- Seals a sheet steel connector box against the milled rear face of a robot base, in a welding shop with grinding dust.
- The base face has a recess 134 wide, 158 high and 1 mm deep, with R7 corners. All sizes here run from its middle.
- Left and right, the box has flanges that lie flat from 62 to 80 mm out; its screws stand at 73 mm.
- Top and bottom, only the 2 mm sheet edges meet the recess, from 75 to 77 mm out.
- An earth lug 10 mm across sits on the recess floor, 66 mm below the middle, and needs bare metal.
- The box must end up screwed down on metal. It comes off for service.
- Yearly need: 500.

The recess sets the squeeze, so the gasket only has to be thicker than it is deep. I take 1.5 mm closed-cell foam: closed to 1 mm it is pressed by a third, while the flanges bear on metal outside it. A self-adhesive back holds it when the box comes off.

The outline is 133.4 x 157.4 mm, 0.3 mm inside the recess all round. The opening is 110 x 144 mm. At the sides that leaves a band from 55 to 66.7 mm out, under the start of the flanges and clear of the screws. At top and bottom the band runs from 72 to 78.7 mm, so the sheet edges land inside it. The lower band clears the earth lug by 1 mm.

A steel-rule die cuts this flat frame in one stroke and costs little to make.

The part in CadQuery (millimetres):

```python
"""Box gasket."""

import cadquery as cq

GASKET = 1.5  # the covers' foam gaskets as cut

BOX_HALF = 60
BOX_LOW = 22
BOX_HIGH = 176

half = (BOX_HIGH - BOX_LOW) / 2

blank = (
    cq.Workplane("XY")
    .rect(2 * (BOX_HALF + 7 - 0.3), 2 * (half + 2 - 0.3))
    .extrude(GASKET)
    .edges("|Z")
    .fillet(7 - 0.3)
)

opening = (
    cq.Workplane("XY")
    .rect(2 * (BOX_HALF - 5), 2 * (half - 5))
    .extrude(GASKET)
    .edges("|Z")
    .fillet(3)
)

gasket = blank.cut(opening)

result = gasket
```
